This part closes a 15 mL culture tube and carries its vent membrane; 500,000 are needed a year. Measured down from the tube's rim, which is 1.0 mm wide, the neck has a bore of Ø15.0 ± 0.05 mm and a single-start right-hand thread over 8.0 mm, pitch 2.5, crests Ø18.5, Ø17.0 beneath. The membrane is a disc of Ø12.5 × 0.15 mm, coaxial, with its polyethylene-backed upper face level with the rim; it needs an unbroken seal at least 0.5 mm wide, at least 50 mm² of free face, and cover from fingertips. Water at 25 kPa must not leak past the neck, wet gloves close the part at up to 600 N mm, and it sees −30 to +70 °C and an electron beam, but no autoclave. Neighbouring tubes and centrifuge lids limit it to Ø23 and a height of 12.5 mm.

Sealing a hard bore without a separate gasket calls for a soft, tough plastic, and the membrane's backing must fuse to it. HDPE does both, and injection moulding suits the volume.

A flared plug seals the bore. Its Ø15.2 bead is squeezed by 0.2 mm, while the Ø14.8 root stays clear so that the lip can flex. A ridge at Ø16.2 stops the rim 0.2 mm below the ceiling.

Inside the plug, a flat land takes 1.75 mm of the disc's edge. A 0.2 mm deep room and a Ø2.6 pad leave 58 mm² of membrane free. Six Ø1.5 holes vent it and keep fingers out.

Above a 3 mm guide at the mouth, the skirt's bore is Ø18.9, the thread's major diameter, 0.2 mm clear of the crests a side. It keeps that size up to the ceiling's corner fillet, so a threaded core can unscrew. Twenty-four notches in the mouth hold the part meanwhile.

Sixty ribs give grip within Ø22. They run into a band at the mouth, so the cavity draws without an undercut.

CAD program (CadQuery, mm):

```python
"""Shell, standing on its mouth: z = 0 at the mouth, z up to the closed top, the seated tube's rim at z = 9.7 (LAND_Z)."""

from math import atan2, cos, radians, sin, tan
import cadquery as cq

CAP_D, CAP_H, EDGE_R = 22, 11, 0.5
BAND_H = 1.1  # smooth band at the mouth
SKIRT_D = 21.4  # between the ribs, at the band
DRAFT = 1
RIBS, RIB_W, RIB_H, RIB_TOP = 60, 0.5, 0.27, 10.1
RIB_FLANK, RIB_TAPER, RIB_CREST_R, RIB_END_R = 20, 0.2, 0.18, 0.12
RIB_SUNK = 0.2  # how far a rib's foot lies inside skirt and band
VENTS, VENT_D, VENT_CIRCLE, VENT_MOUTH_R, VENT_DRAFT = 6, 1.5, 7, 0.2, 3
TOP_WALL = 1.1  # the depth of the vent holes
DIMPLE_D, DIMPLE_EDGE_R, GATE_D, PIP_D = 2.5, 0.8, 0.7, 0.9
DIMPLE_DEPTH, PIP_H = 0.3, 0.1  # the gate breaks below the top, so that its stub lies in the dimple
NECK_BORE = 15  # within 0.05 either way
THREAD_D = 18.9
MOUTH_D, MOUTH_H, LEAD_IN = 19.2, 3, 0.5  # smooth guide below the thread
NOTCHES, NOTCH_W, NOTCH_H, NOTCH_D = 24, 1.2, 0.7, 21  # hold the cap while its core unscrews
NOTCH_R, NOTCH_DRAFT = 0.3, 5
SKIRT_ROOT_R, PLUG_ROOT_R = 0.5, 0.2
LAND_H = 0.2  # how far rim seal, weld land and pad stand out from the ceiling
RIM_SEAL_D, RIM_SEAL_W = 16.2, 0.8  # ridge that stops and seals the tube's rim short of the plug's root
PLUG_ROOT_D, PLUG_WALL, PLUG_H = 14.8, 0.8, 3.6  # flared lip, clear of the bore at its root so that it can flex
PLUG_SQUEEZE, BEAD_H = 0.2, 0.2  # its sealing bead, tight in the neck's bore
NOSE_H, NOSE_IN, TIP_W, TIP_R = 0.6, 0.4, 0.3, 0.1  # its round lead-in, wider than the thread's play
ROOM_D, PAD_D = 9, 2.6  # gas room between the weld land and the middle pad
SLOPE = tan(radians(DRAFT))
CEILING_Z = CAP_H - TOP_WALL
LAND_Z = CEILING_Z - LAND_H
GATE_Z = CAP_H - DIMPLE_DEPTH + PIP_H
BEAD_D = NECK_BORE + PLUG_SQUEEZE
TIP_D = BEAD_D - 2 * NOSE_IN
TIP_Z = CEILING_Z - PLUG_H
BEAD_Z = TIP_Z + NOSE_H


def grip_rib():
    """One rib, standing on z = 0, with the skirt's face at x = 0 and its crest toward +x."""
    foot = RIB_W / 2 + RIB_SUNK * tan(radians(RIB_FLANK))
    crest = RIB_W / 2 - RIB_H * tan(radians(RIB_FLANK))
    section = (
        cq.Sketch()
        .polygon([(-RIB_SUNK, -foot), (RIB_H, -crest), (RIB_H, crest), (-RIB_SUNK, foot), (-RIB_SUNK, -foot)])
        .vertices(">X")
        .fillet(RIB_CREST_R)
    )
    return (
        cq.Workplane()
        .placeSketch(section)
        .extrude(RIB_TOP - BAND_H + RIB_SUNK, taper=RIB_TAPER)
        .faces(">Z")
        .edges("not <X")
        .fillet(RIB_END_R)
    )


root_r, bead_r = PLUG_ROOT_D / 2, BEAD_D / 2

# Band, skirt and top
shell = (
    cq.Workplane("XZ")
    .polyline([(0, 0), (CAP_D / 2, 0), (CAP_D / 2 - BAND_H * SLOPE, BAND_H), (SKIRT_D / 2, BAND_H),
               (SKIRT_D / 2 - (CAP_H - BAND_H) * SLOPE, CAP_H), (0, CAP_H)])
    .close()
    .revolve()
    .edges(">Z")
    .fillet(EDGE_R)
)

# Grip ribs, leaning with the skirt
rib = grip_rib().rotate((0, 0, 0), (0, 1, 0), -DRAFT).translate((0, 0, BAND_H - RIB_SUNK)).val()
ribs = (
    cq.Workplane()
    .polarArray(SKIRT_D / 2, 180 / RIBS, 360, RIBS)
    .eachpoint(lambda loc: rib.moved(loc))
)
shell = shell.union(ribs)

# Mouth, and the thread at its major diameter; it runs out at the ceiling, so that the core can unscrew
bore = (
    cq.Workplane("XZ")
    .polyline([(0, 0), (MOUTH_D / 2 + LEAD_IN, 0), (MOUTH_D / 2, LEAD_IN), (THREAD_D / 2, MOUTH_H),
               (THREAD_D / 2, CEILING_Z), (0, CEILING_Z)])
    .close()
    .revolve()
    .edges(">Z")
    .fillet(SKIRT_ROOT_R)
)
shell = shell.cut(bore)

# Notches inside the band, for the teeth of the mould's stripper ring
notch_section = cq.Sketch().rect(NOTCH_D - MOUTH_D, NOTCH_W).vertices().fillet(NOTCH_R)
notch = cq.Workplane().placeSketch(notch_section).extrude(NOTCH_H, taper=NOTCH_DRAFT).val()
notches = (
    cq.Workplane()
    .polarArray(MOUTH_D / 2 - (NOTCH_D - MOUTH_D) / 2 + (NOTCH_D - MOUTH_D) / 2 + (NOTCH_D - MOUTH_D) / 2
                - (NOTCH_D - MOUTH_D) / 2, 0, 360, NOTCHES)
    .eachpoint(lambda loc: notch.moved(loc))
)
shell = shell.cut(notches)

# Plug seal: flared lip, bead and nose, with the membrane's weld land at its foot
lip = (
    cq.Workplane()
    .moveTo(TIP_D / 2, TIP_Z)
    .lineTo(TIP_D / 2 - TIP_W, TIP_Z)
    .lineTo(root_r - PLUG_WALL, LAND_Z)
    .lineTo(ROOM_D / 2, LAND_Z)
    .lineTo(ROOM_D / 2 - LAND_H, CEILING_Z)
    .lineTo(root_r, CEILING_Z)
    .lineTo(bead_r, BEAD_Z + BEAD_H)
    .lineTo(bead_r, BEAD_Z)
    .tangentArcPoint((TIP_D / 2, TIP_Z), relative=False)
    .close()
    .val()
)
plug = (
    cq.Sketch()
    .face(lip)
    .vertices("<Y")
    .fillet(TIP_R)
    .reset()
    .vertices(cq.selectors.NearestToPointSelector((root_r - PLUG_WALL, LAND_Z, 0)))
    .fillet(PLUG_ROOT_R)
    .reset()
)
shell = shell.union(cq.Workplane("XZ").placeSketch(plug).revolve())
shell = (
    shell.edges("%CIRCLE")
    .filter(lambda e: abs(e.radius() - root_r) < 1e-3)
    .fillet(PLUG_ROOT_R)
)

# Rim seal
rim_seal = (
    cq.Workplane("XZ")
    .polyline([((RIM_SEAL_D - RIM_SEAL_W) / 2, CEILING_Z), ((RIM_SEAL_D - RIM_SEAL_W) / 2 + LAND_H, LAND_Z),
               ((RIM_SEAL_D + RIM_SEAL_W) / 2 - LAND_H, LAND_Z), ((RIM_SEAL_D + RIM_SEAL_W) / 2, CEILING_Z)])
    .close()
    .revolve()
)
shell = shell.union(rim_seal)

# Pad that bears the membrane's middle and backs the gate
pad = (
    cq.Workplane("XZ")
    .polyline([(0, LAND_Z), (PAD_D / 2, LAND_Z), (PAD_D / 2 + LAND_H, CEILING_Z), (0, CEILING_Z)])
    .close()
    .revolve()
)
shell = shell.union(pad)

# Vent holes with softened mouths
vents = (
    cq.Workplane(origin=(0, 0, CAP_H))
    .polarArray(VENT_CIRCLE / 2, 0, 360, VENTS)
    .circle(VENT_D / 2)
    .extrude(-TOP_WALL, taper=VENT_DRAFT)
)
shell = shell.cut(vents).faces(">Z").edges(cq.selectors.RadiusNthSelector(0)).fillet(VENT_MOUTH_R)

# Dimple round the gate's pip
dimple_w = (DIMPLE_D - PIP_D) / 2
dimple_r = (dimple_w**2 + DIMPLE_DEPTH**2) / (2 * DIMPLE_DEPTH)
half_arc = atan2(DIMPLE_DEPTH, dimple_w)
dimple = (
    cq.Workplane("XZ")
    .moveTo(DIMPLE_D / 2, CAP_H)
    .lineTo(0, CAP_H)
    .lineTo(0, GATE_Z)
    .lineTo(GATE_D / 2, GATE_Z)
    .lineTo(PIP_D / 2, CAP_H - DIMPLE_DEPTH)
    .threePointArc((PIP_D / 2 + dimple_r * sin(half_arc), CAP_H - DIMPLE_DEPTH + dimple_r * (1 - cos(half_arc))),
                   (DIMPLE_D / 2, CAP_H))
    .close()
    .revolve()
)
shell = (
    shell.cut(dimple)
    .faces(">Z")
    .edges("%CIRCLE")
    .filter(lambda e: abs(e.radius() - DIMPLE_D / 2) < 1e-3)
    .fillet(DIMPLE_EDGE_R)
)

result = shell
```
